The body of a 22 g indoor toy quadcopter ties its parts together, guards its propellers and is its landing gear; 200,000 a year. From the floor under the centre, nose to -x, four upright 6×15 mm motors stand at x, y ±23, tops at z 18.4, resist a 13 N upward pull and turn 30.5 mm propellers above z 18.9, with leads leaving below; a centred 28.5×17.2×6.7 mm cell, top at z 15, slides in from the tail, is pushed with 20 N and may swell 0.7 mm. A 40×39 mm board lies at z 20.8 on four 1.4 mm screws 18 mm out along x and y, its cut corner at (-19.2, -3), and a cover seats at z 22.5, its snap arms at x 0.25, 5 mm wide at +y and 3.2 at -y, hooking outward under edges at y ±21.3, z 17.

A propeller guard takes knocks and needs a plastic that bends, so this is one polypropylene injection moulding. Windows and hooks form where the mould halves shut, which avoids slides.

Each duct's throat starts at 15.8 mm radius and leaves about 0.6 mm at the blade tips. Three struts, 1.1 mm wide and 2.5 mm deep, carry a sleeve. In it the motor rests on a ledge at z 3.4, gripped by four crush ribs 0.1 mm tight. They hold an estimated 45 N, well above the 13 N pull. Two windows let the leads out and leave two legs, which are the foot.

The cell slides under ledges onto a sprung spine that yields 0.7 mm for swelling, and a 1.5 mm barb closes behind it. The T-shaped front stop takes the thumb; at 20 N it works near yield and needs a test.

The board's posts have 1.1 mm pilots, and a key meets its cut corner. Guides of two widths admit the cover one way round.

The part in FreeCAD (millimetres):

```python
"""Frame."""

import FreeCAD as App
import Part
from FreeCAD import Vector
import math

ROTOR = 23  # each axis lies this far from both middle planes
DRAFT = 0.6  # on ribs and in bores
SHUT_DRAFT = 3  # where the mould's halves shut on each other
DUCT_BOTTOM, DUCT_TOP = 15, 22.5
THROAT_R, THROAT_TOP, THROAT_DRAFT, DUCT_WALL = 15.8, 19.8, 1, 0.75
LIP_R, LIP_LAND = 18.3, 0.4
LIP_Z = DUCT_TOP - LIP_LAND
FLARE_INSIDE, FLARE_OUTSIDE, LIP_W = (16.6, 21.3), (17.3, 21), 0.6  # radius and height halfway up the flare
PAD_W, PAD = 3.2, [(16, 19.9), (16, 20.6), (16.5, 21.4), (17.2, 22.3), (17.7, 22.3)]  # ejector lands on the flare
HEEL_W, HEEL_H = 4.2, 0.3  # and under the ring, at each strut
STRUT_COUNT, STRUT_AIM = 3, 30  # the inboard one lies this far off the craft's length
STRUT_W, STRUT_TOP, STRUT_LEAN = 1.1, 17.5, 0.8
HOOK_R, HOOK_BOTTOM, HOOK_WALL = (5.9, 8.9), 13.2, 0.7  # holds the motor's leads under the inboard strut
HOOK_TROUGH, HOOK_WINDOW = 1.2, 1.2  # the trough lies beside the strut, where the core reaches it from above
MOTOR_D, MOTOR_L, MOTOR_FACE = 6, 15, 18.4
MOTOR_SEAT = MOTOR_FACE - MOTOR_L
SLEEVE_R, SLEEVE_TOP, LEAD_IN = 3.9, 18.2, 0.3
GRIP_R, GRIP_L, GRIP_ANGLE, SLEEVE_PRESS = 0.5, 5, 53, 0.1  # four crush ribs, so many degrees from the windows, hold the can with some 45 N
BORE_DRAFT = 0.8  # the bore stands clear of the can between the ribs
COLLAR_R = 4.2
FOOT_R, FOOT_H, FOOT_WALL, LEDGE_R = 1.9, 3, 0.8, 2.4  # the foot, and the ledge in it that sets the motor's height
WINDOW_W, WINDOW_TOP, FOOT_W = 3.7, 10.7, 3
RIB = 0.8
TIE_WALL, END_TIE, SIDE_TIE = 0.9, (20.4, 17.2), (21.3, 17)  # distance from the middle, lower edge
DECK, WEB_BOTTOM = 19.2, 17.2  # top and bottom of the ribs under the board
POST_AT, POST_D, PILOT_D = 18, 3, 1.1  # 25.5 mm whoop board pattern, turned 45 degrees
KEY_AT, KEY_SIZE, KEY_BOTTOM = (-19.2, -3), 1.2, 20  # lets the board in one way only, and with the clips' guides reaches down so far
NECK_W, NECK_END = 1.6, 20.2  # joins the front and rear posts to their ties, and steps up behind the board's end
CELL_L = 28.5
CELL_W = 17.2
CELL_T = 6.7
CELL_PLAY, CELL_SWELL, CELL_GRIP = 0.3, 0.7, 0.04  # at its sides and ends; room for a swollen pack; the spine's nip on a new one
CRADLE_X, LEG_W, FLARE_L, FLARE = 10.2, 4.2, 1.4, 0.8  # the legs' outer edges flare as a lead-in
STRAP_X, SPINE_W = (4.5, 7.7), 4  # where the floor straps meet the spine
TONGUE_X, TONGUE_W = -2, 6.6  # from here back to the barb the spine is thick and wide
FORK_Y = (2.4, 4.3)  # the barb's lead-in is forked, so that the core reaches it past the rear post
STOP_FIN = 1.6  # stiffens the front stop and ties it to the front post
SHELF_L, SHELF_W, SHELF_RAMP = 10, 1.7, (2, 1)  # ledges over the cell's edges, and the length and rise of their lead-ins
RAIL_X = 10.8  # from here, rails carry the ledges' level on to the ducts
CATCH_H, CATCH_LAND, CATCH_ANGLE, CATCH_END = 1.5, 0.4, 70, 19.2  # barb behind the cell: 3.5 N press it aside, a pull of 7 to 12 N draws the cell over it
CRADLE_Y, CRADLE_END = CELL_W / 2 + CELL_PLAY, CELL_L / 2 + CELL_PLAY
SHELF_Z, RAIL_Y = DUCT_BOTTOM, CRADLE_Y - SHELF_W
CELL_Z = SHELF_Z - CELL_T
FLOOR_Z = CELL_Z - CELL_SWELL  # top of the straps
BOARD_Z = 20.8
CLIP_X = 0.25
CLIP_W = {1: 5, -1: 3.2}  # right and left: turned round, the wide clip stands on the narrow one's guides
CLIP_PLAY = 0.2
REAR_LEFT = App.Placement(Vector(ROTOR, -ROTOR, 0), App.Rotation(Vector(0, 0, 1), 180 - STRUT_AIM))  # a duct's own x runs along its inboard strut


def lean(height, angle=DRAFT):
    return height * math.tan(math.radians(angle))


def both_sides(half):
    """A closed ring of points from its half with y >= 0."""
    return [*half, *((x, -y) for x, y in half[::-1] if y)]


def outline(points, z):
    """A closed wire at that height."""
    return Part.makePolygon([Vector(x, y, z) for x, y in [*points, points[0]]])


def on_xz(points, y=0):
    """A face from points (x, z)."""
    return Part.Face(Part.makePolygon([Vector(x, y, z) for x, z in [*points, points[0]]]))


def on_yz(points, x=0):
    """A face from points (y, z)."""
    return Part.Face(Part.makePolygon([Vector(x, y, z) for y, z in [*points, points[0]]]))


def turn(profile, angle=360):
    return profile.revolve(Vector(0, 0, 0), Vector(0, 0, 1), angle)


def around(shape, count, start=0):
    """Copies of a shape, evenly spaced about the z axis."""
    return [shape.rotated(Vector(0, 0, 0), Vector(0, 0, 1), start + i * 360 / count) for i in range(count)]


def duct_outside():
    """The duct's outer wall as (radius, height), from its bottom to the lip."""
    knee = (THROAT_R + DUCT_WALL + lean(THROAT_TOP - DUCT_BOTTOM, THROAT_DRAFT), THROAT_TOP - 0.2)
    return [(THROAT_R + DUCT_WALL, DUCT_BOTTOM), knee, FLARE_OUTSIDE, (LIP_R, LIP_Z), (LIP_R, DUCT_TOP)]


def duct_inside():
    """The bore as (radius, height), from its bottom to the lip."""
    return [(THROAT_R, DUCT_BOTTOM), (THROAT_R + lean(THROAT_TOP - DUCT_BOTTOM, THROAT_DRAFT), THROAT_TOP), FLARE_INSIDE, (LIP_R - LIP_W, DUCT_TOP)]


def wall_line(points):
    """A straight throat and an arc that flares out from it."""
    bottom, knee, middle, lip = [Vector(x, 0, z) for x, z in points[:4]]
    return [Part.makeLine(bottom, knee), Part.Arc(knee, middle, lip).toShape()]


def polyline(points):
    return Part.makePolygon([Vector(x, 0, z) for x, z in points]).Edges


def strut_section():
    """Across a strut: (sideways, height), its lower edge first."""
    low, high = STRUT_LEAN / 2, -STRUT_LEAN / 2
    return [(low - STRUT_W / 2, DUCT_BOTTOM), (low + STRUT_W / 2, DUCT_BOTTOM), (high + STRUT_W / 2, STRUT_TOP), (high - STRUT_W / 2, STRUT_TOP)]


def sleeve_bore():
    """The room for the motor and its leads, less the ribs that grip the can: straight in the closed head, drafted down the legs, which give."""
    low, crest, land = MOTOR_D / 2 + 0.02, (MOTOR_D - SLEEVE_PRESS) / 2, SLEEVE_TOP - GRIP_L
    high = low + lean(SLEEVE_TOP - MOTOR_SEAT, BORE_DRAFT)
    bore = turn(on_xz([(0, FOOT_WALL), (FOOT_R - 0.5, FOOT_WALL), (LEDGE_R - 0.1, FOOT_H - 0.6), (LEDGE_R, MOTOR_SEAT),
                       (low, MOTOR_SEAT), (high, SLEEVE_TOP), (0, SLEEVE_TOP)]))
    grip = Part.makeCylinder(GRIP_R, GRIP_L, Vector(crest + GRIP_R, 0, land))
    grip = grip.fuse(Part.makeCone(GRIP_R + lean(land - MOTOR_SEAT), GRIP_R, land - MOTOR_SEAT, Vector(crest + GRIP_R, 0, MOTOR_SEAT)))
    bore = bore.cut(around(grip, 2, GRIP_ANGLE) + around(grip, 2, -GRIP_ANGLE))
    lead_in = Part.makeCone(crest - 0.1, high + LEAD_IN, 3 * LEAD_IN, Vector(0, 0, SLEEVE_TOP - 3 * LEAD_IN))
    return bore.fuse(lead_in).removeSplitter()


def sleeve_windows():
    """Two wedges that rise from below and leave the sleeve standing on two legs."""
    sections = []
    for z in (0, WINDOW_TOP):
        inner, width = FOOT_W / 2 + lean(z, SHUT_DRAFT), WINDOW_W + 2 * lean(WINDOW_TOP - z, SHUT_DRAFT - 0.8)
        sections.append(outline([(inner, -width / 2), (COLLAR_R, -width / 2), (COLLAR_R, width / 2), (inner, width / 2)], z))
    window = Part.makeLoft(sections, True, True)
    return [window, window.mirror(Vector(0, 0, 0), Vector(1, 0, 0))]


def duct():
    """One duct about its own axis, with struts, lead hook and motor sleeve, for a rotor that turns anticlockwise."""
    outside, inside = duct_outside(), duct_inside()
    span = math.degrees(PAD_W / LIP_R)
    pad = turn(on_xz(PAD), span)
    heel_span = math.degrees(HEEL_W / THROAT_R)
    heel = turn(on_xz([(THROAT_R, DUCT_BOTTOM - HEEL_H), (THROAT_R + DUCT_WALL, DUCT_BOTTOM - HEEL_H),
                       (THROAT_R + DUCT_WALL, DUCT_BOTTOM), (THROAT_R, DUCT_BOTTOM)]), heel_span)
    strut = on_yz(strut_section()).extrude(Vector(THROAT_R + DUCT_WALL / 2, 0, 0))

    # ring
    edges = wall_line(outside) + polyline([outside[3], outside[4], inside[3]]) + wall_line(inside)[::-1] + polyline([inside[0], outside[0]])
    ring = turn(Part.Face(Part.Wire(edges)))

    # sleeve with its collar and foot
    sleeve = turn(on_xz([(0, 0), (FOOT_R, 0), (SLEEVE_R - lean(DUCT_BOTTOM - FOOT_H), FOOT_H), (SLEEVE_R, DUCT_BOTTOM), (COLLAR_R, DUCT_BOTTOM),
                         (COLLAR_R - lean(SLEEVE_TOP - DUCT_BOTTOM, 2 * DRAFT), SLEEVE_TOP), (0, SLEEVE_TOP)]))

    # hook for the motor's leads
    edge, floor = strut_section()[1][0], HOOK_BOTTOM + HOOK_WALL
    lip = edge + HOOK_TROUGH
    hook = on_yz([(edge - HOOK_WALL, HOOK_BOTTOM), (lip + HOOK_WALL, HOOK_BOTTOM), (lip + HOOK_WALL, DUCT_BOTTOM), (lip, DUCT_BOTTOM),
                  (lip, floor), (edge, floor), (edge, DUCT_BOTTOM), (edge - HOOK_WALL, DUCT_BOTTOM)], HOOK_R[0])
    hook = hook.extrude(Vector(HOOK_R[1] - HOOK_R[0], 0, 0))
    hook = hook.cut(Part.makeBox(HOOK_WINDOW, HOOK_WALL, DUCT_BOTTOM - HOOK_BOTTOM,
                                 Vector((sum(HOOK_R) - HOOK_WINDOW) / 2, edge - HOOK_WALL, HOOK_BOTTOM)))

    part = ring.multiFuse([sleeve, *around(strut, STRUT_COUNT), *around(pad, STRUT_COUNT, -span / 2),
                           *around(heel, STRUT_COUNT, -heel_span / 2), hook]).removeSplitter()
    return part.cut([sleeve_bore(), *sleeve_windows()]).removeSplitter()


def duct_room():
    """What the bridges must keep clear of: all inside the duct's outer wall."""
    outside = duct_outside()
    edges = wall_line(outside) + polyline([outside[3], outside[4], (0, DUCT_TOP), (0, 0), (outside[0][0], 0), outside[0]])
    return turn(Part.Face(Part.Wire(edges)))


def tie_section(at, bottom):
    """Across a tie between two lips, with a lead-in on its inner edge: (distance from the middle, height)."""
    slim = lean(LIP_Z - bottom)
    return [(at + slim, bottom), (at + TIE_WALL - slim, bottom), (at + TIE_WALL, LIP_Z), (at + TIE_WALL, DUCT_TOP), (at + LEAD_IN, DUCT_TOP), (at, LIP_Z)]


def rib_section(at):
    """Across a rib under the board: (place, height)."""
    top = RIB / 2 + lean(LIP_Z - WEB_BOTTOM)
    return [(at - RIB / 2, WEB_BOTTOM), (at + RIB / 2, WEB_BOTTOM), (at + top, LIP_Z), (at - top, LIP_Z)]


def under_lip():
    """What a duct's lip overhangs; a rib that enters here rises to the flare."""
    return Part.makeCone(LIP_R + lean(LIP_Z, SHUT_DRAFT), LIP_R, LIP_Z)


def cradle_wall(z):
    """The inside of the cradle's wall at that height: the x where it starts to flare, and its distance from the middle."""
    out = lean(z - FLOOR_Z, SHUT_DRAFT)
    return CRADLE_X - FLARE_L + (out + lean(z - FLOOR_Z, 2 * DRAFT)) * FLARE_L / FLARE, CRADLE_Y + out


def front_stop():
    """The T-shaped upright that the cell is pushed against, from the spine up to the front post."""
    sections = []
    for z, back in ((FLOOR_Z - RIB, 0), (FLOOR_Z, 0), (DECK, lean(DECK - FLOOR_Z, SHUT_DRAFT))):
        face, grow = -CRADLE_END - back, lean(z - FLOOR_Z + RIB)
        edge = -CRADLE_END - RIB - STOP_FIN if back == 0 else POST_D / 4 - POST_AT
        flange, fin = SPINE_W / 2 + grow, RIB / 2 + grow
        sections.append(outline(both_sides([(face, flange), (face - RIB, flange), (face - RIB, fin), (edge, fin)]), z))
    return Part.makeLoft(sections, True, True)


def side_wall():
    """The rear left half of a wall of the cradle, on its flared leg, with its ledge and its floor strap."""
    bottom, leg, (ramp, rise) = FLOOR_Z - RIB, CRADLE_X - LEG_W, SHELF_RAMP
    sections = []
    for z in (bottom, FLOOR_Z, DECK):
        (knee, inside), grow = cradle_wall(max(z, FLOOR_Z)), lean(max(z - FLOOR_Z, 0), 2 * DRAFT)
        end, outside = CRADLE_X + grow, inside + RIB
        mouth = inside + (end - knee) * FLARE / FLARE_L
        sections.append(outline([(0, -inside), (0, -outside), (knee - RIB / 4 - 2 * grow, -outside), (end, -mouth - RIB - 2 * grow),
                                 (end, -mouth), (knee, -inside)], z))
    wall = Part.makeLoft(sections, True, True)

    # window beside the leg
    window = on_xz([(0, bottom), (leg, bottom), (leg - lean(SHELF_Z - bottom), SHELF_Z), (0, SHELF_Z)])
    wall = wall.cut(window.extrude(Vector(0, -CELL_W, 0)))

    # ledge
    tip, top = SHELF_L / 2, SHELF_Z + rise + RIB / 2
    ledge = on_xz([(0, SHELF_Z), (tip - ramp, SHELF_Z), (tip, SHELF_Z + rise), (tip, top), (0, top)], -RAIL_Y)
    ledge = ledge.extrude(Vector(0, -SHELF_W - RIB, 0))

    # strap: a spring between the leg and the spine
    knee = cradle_wall(FLOOR_Z)[0]
    strap = Part.Face(outline([(STRAP_X[0], 0), (leg, -CRADLE_Y), (knee, -CRADLE_Y), (STRAP_X[1], 0)], bottom))
    strap = strap.extrude(Vector(0, 0, RIB))
    return wall.multiFuse([ledge, strap]).removeSplitter()


def rail():
    """Over the cell's rear left corner, flush with the duct's underside."""
    rise = SHELF_RAMP[1]
    low, high = (RAIL_Y + lean(z - SHELF_Z, SHUT_DRAFT) for z in (SHELF_Z, LIP_Z))
    part = on_yz([(-low, SHELF_Z), (-high, LIP_Z), (-high - RIB, LIP_Z), (-low - RIB, SHELF_Z)], RAIL_X)
    part = part.extrude(Vector(POST_AT - RAIL_X, 0, 0))
    edges = [e for e in part.Edges if e.BoundBox.XMax < RAIL_X + 0.01 and e.BoundBox.ZMax < SHELF_Z + 0.01]
    return part.makeChamfer(rise, edges)


def spine_plan(z, inset=0):
    """The outline of the tongue and its forked barb, drawn in by so much."""
    start, (gap, wide) = TONGUE_X - SHELF_RAMP[0], FORK_Y
    widening = math.atan2(wide - TONGUE_W / 2, CRADLE_END - wide / 2 - CRADLE_X)
    shift = inset * math.tan(widening / 2)
    gap, end = gap + inset, CATCH_END - inset
    points = both_sides([(POST_AT, gap), (end, gap), (end, wide - inset), (CRADLE_END - wide / 2 + shift, wide - inset),
                         (CRADLE_X + shift, TONGUE_W / 2 - inset), (start + inset, TONGUE_W / 2 - inset)])
    sides = Part.makePolygon([Vector(x, y, z) for x, y in points])
    notch = Part.Arc(Vector(POST_AT, -gap, z), Vector(POST_AT - gap, 0, z), Vector(POST_AT, gap, z)).toShape()
    return Part.Wire([*sides.Edges, notch])


def spine():
    """Under the cell. It stands proud of the straps, which press it and the cell up against the ledges, and ends in the sprung barb."""
    bottom, top, crest = FLOOR_Z - RIB, CELL_Z + CELL_GRIP, (CRADLE_END + lean(CATCH_H, 90 - CATCH_ANGLE), CELL_Z + CATCH_H)
    start = TONGUE_X - SHELF_RAMP[0]
    part = on_xz([(start, bottom), (CATCH_END, bottom), (CATCH_END, FLOOR_Z), (crest[0] + CATCH_LAND, crest[1]), crest,
                  (CRADLE_END, top), (TONGUE_X, top), (start, FLOOR_Z)], CELL_W / 2)
    part = part.extrude(Vector(0, -CELL_W, 0))
    plan = spine_plan(FLOOR_Z)
    upper = Part.makeLoft([plan, spine_plan(FLOOR_Z + 2 * CATCH_H, lean(2 * CATCH_H, 1))], True, True)
    lower = Part.Face(plan).extrude(Vector(0, 0, -RIB))
    part = part.common(upper.fuse(lower))
    tie = Part.makeBox(CRADLE_END, SPINE_W, RIB, Vector(-CRADLE_END, -SPINE_W / 2, bottom))  # tie to the front stop
    return part.fuse(tie).removeSplitter()


def clip_guides():
    """Two pairs of posts on the side ties; their tops slope toward the clip between them."""
    guides = []
    for side, width in CLIP_W.items():
        inner, slim = (width + 1.5 * CLIP_PLAY) / 2, lean(LIP_Z - KEY_BOTTOM, 1)
        points = [(inner + slim, KEY_BOTTOM), (inner + RIB - slim, KEY_BOTTOM), (inner + RIB, LIP_Z), (inner + RIB, DUCT_TOP),
                  (inner + RIB - LEAD_IN, DUCT_TOP), (inner, LIP_Z)]
        for hand in (1, -1):
            guide = on_xz([(CLIP_X + hand * x, z) for x, z in points], side * (SIDE_TIE[0] - RIB / 4) + 0.75 * RIB)
            guides.append(guide.extrude(Vector(0, -1.5 * RIB, 0)))
    return guides


def make_frame():
    # the board's room
    over_deck = Part.makeBox(2 * ROTOR, 2 * ROTOR, DUCT_TOP - DECK, Vector(-ROTOR, -ROTOR, DECK))
    over_deck = over_deck.cut(under_lip().transformed(REAR_LEFT.toMatrix()))

    # one duct and its share of what joins them
    web = on_yz(rib_section(-POST_AT)).extrude(Vector(ROTOR / 3, 0, 0))  # web through the side post
    gusset = on_xz(rib_section(CRADLE_X - RIB / 8), -cradle_wall(DECK)[1] - RIB / 8)  # gusset from the cradle to the duct
    gusset = gusset.extrude(Vector(0, -ROTOR / 4, 0))
    quarter = web.multiFuse([gusset, rail()]).cut(over_deck)

    # ties between the lips
    side_tie = on_yz([(-y, z) for y, z in tie_section(*SIDE_TIE)]).extrude(Vector(ROTOR / 3, 0, 0))
    end_tie = on_xz(tie_section(*END_TIE)).extrude(Vector(0, -ROTOR / 3, 0))

    # neck from the end post to its tie
    post, tie = POST_AT + PILOT_D, END_TIE[0] + TIE_WALL / 2
    neck = on_xz([(post, WEB_BOTTOM), (tie, WEB_BOTTOM), (tie, LIP_Z), (NECK_END + lean(LIP_Z - DECK, SHUT_DRAFT), LIP_Z), (NECK_END, DECK), (post, DECK)])
    neck = neck.extrude(Vector(0, -NECK_W / 2, 0))

    quarter = quarter.multiFuse([side_tie, end_tie, neck, side_wall()])
    quarter = quarter.cut(duct_room().transformed(REAR_LEFT.toMatrix()))
    quarter = quarter.fuse(duct().transformed(REAR_LEFT.toMatrix())).removeSplitter()

    half = quarter.fuse(quarter.mirror(Vector(0, 0, 0), Vector(0, 1, 0))).removeSplitter()
    frame = half.fuse(half.mirror(Vector(0, 0, 0), Vector(1, 0, 0))).removeSplitter()

    # posts for the board
    low = Part.makeCone(POST_D / 2 - lean(DECK - WEB_BOTTOM, 1), POST_D / 2, DECK - WEB_BOTTOM, Vector(POST_AT, 0, WEB_BOTTOM))
    high = Part.makeCone(POST_D / 2, POST_D / 2 - lean(BOARD_Z - DECK, 1), BOARD_Z - DECK, Vector(POST_AT, 0, DECK))
    posts = around(low.fuse(high), 4)
    sink_r = PILOT_D / 2 + 0.2
    sink_h = sink_r / math.tan(math.radians(60 / 2))
    pilot = Part.makeCylinder(PILOT_D / 2, BOARD_Z - WEB_BOTTOM, Vector(POST_AT, 0, WEB_BOTTOM))
    pilot = pilot.fuse(Part.makeCone(0, sink_r, sink_h, Vector(POST_AT, 0, BOARD_Z - sink_h)))

    # key for the board's cut corner
    sections = []
    for z in (KEY_BOTTOM, LIP_Z):
        slim = lean(LIP_Z - z, 1)
        left, right = KEY_AT[0] - KEY_SIZE - TIE_WALL / 2 + slim, KEY_AT[0] - slim
        near, far = KEY_AT[1] - KEY_SIZE + slim, KEY_AT[1] - slim
        sections.append(outline([(left, near), (right, near), (right, far), (left, far)], z))
    key = Part.makeLoft(sections, True, True)

    frame = frame.multiFuse([spine(), front_stop(), *clip_guides(), *posts, key]).removeSplitter()
    return frame.cut(around(pilot, 4)).removeSplitter()


result = make_frame()
Part.show(result)
```
